Grease must stay in, and road water out, at every bearing of a van's universal joints. That makes 160,000 seals a year.

Zero is the bearing cup's mouth, with depth counted inward. The seal lives in a phosphated steel case, 23.1 mm inside, whose floor lies at 2.6 mm with a 17 mm hole and a 0.8 mm corner radius. Needles run just beyond that floor.

Through the middle goes a ground trunnion, 15.95 mm in diameter. Its root radius ends at 0.2 mm depth. Outside the cup, 1 mm beyond the mouth, the trunnion meets a ground flat shoulder, usable from 18.4 to 22 mm in diameter.

The trunnion rocks by up to 6 degrees either way, once a turn, at up to 4,000 rpm. Total drag must stay under 0.1 N m. Lithium grease is inside, salt water outside, from -30 to 90 °C.

Two jobs call for two lips: one on the trunnion to hold grease, one on the shoulder to keep dirt from reaching it. Nitrile rubber suits the grease and the temperatures. It is compression-moulded straight into the case, which bonds it and keeps it from shrinking.

The inner lip has a free bore of 15.35 mm, so the trunnion stretches it by 0.6. It touches over a 0.3 mm band at 0.6 to 0.9 mm depth, clear of the root radius. The outer lip flares toward the shoulder and would reach 1.3 mm beyond the mouth, so the shoulder bends it by 0.3. Its tip, 19.6 to 21.3 mm across, lands on the flat.

Both lips are about 0.85 mm thick, which keeps them supple and the drag low; the drag is to be tested. A 0.8 mm web on the case's floor joins them. The mould parts at the free end of the inner lip, off its sealing band.

CAD program (FreeCAD, mm):

```python
"""Seal. Two thin lips, bonded into the case: one is stretched over the trunnion, the other bends outward on its shoulder and keeps dirt off."""

import math

import FreeCAD as App
import Part
from FreeCAD import Vector

SPAN = 72
CUP_L = 19
CUP_BORE = 21
RECESS_D, RECESS_L = 23.8, 3  # in the cup's mouth, for the case of the seal
NEEDLE_D = 2.5
CASE_D = RECESS_D + 0.1
CASE_T = 0.4
CASE_R = 0.8
CASE_HOLE = 17
SEAL_WEB, LIP_T = CASE_R, 0.85
LIP_FOOT_D, LIP_AT, LIP_BAND, LIP_STRETCH = 17.9, 0.6, 0.3, 0.6  # the lip on the trunnion
DIRT_FOOT_D, DIRT_TIP_D, DIRT_BEND = 18.2, 19.6, 0.3  # the lip on the shoulder
RADIAL_PLAY = 0.05
SHOULDER = 16
TRUNNION_D = CUP_BORE - 2 * NEEDLE_D - RADIAL_PLAY
CUP_MOUTH = SPAN / 2 - CUP_L

floor, shaft, tip = RECESS_L - CASE_T, TRUNNION_D - LIP_STRETCH, SHOULDER - CUP_MOUTH - DIRT_BEND
web, wall = floor - SEAL_WEB, CASE_D - 2 * CASE_T
lip = [(floor, CASE_HOLE), (LIP_AT + LIP_BAND, shaft), (LIP_AT, shaft), (LIP_AT, shaft + 2 * LIP_T), (web, LIP_FOOT_D)]
dirt_lip = [(web, DIRT_FOOT_D), (tip, DIRT_TIP_D), (tip, DIRT_TIP_D + 2 * LIP_T), (web, DIRT_FOOT_D + 2 * LIP_T)]
bend = CASE_R * math.sqrt(0.5)

points = [Vector(d / 2, 0, z) for z, d in [(floor, wall - 2 * CASE_R), *lip, *dirt_lip, (web, wall)]]
corner = Part.Arc(points[-1], Vector(wall / 2 - CASE_R + bend, 0, web + bend), points[0])
profile = Part.Wire(Part.makePolygon(points).Edges + [corner.toShape()])
seal = Part.Face(profile).revolve(Vector(0, 0, 0), Vector(0, 0, 1), 360)

result = seal
Part.show(result)
```
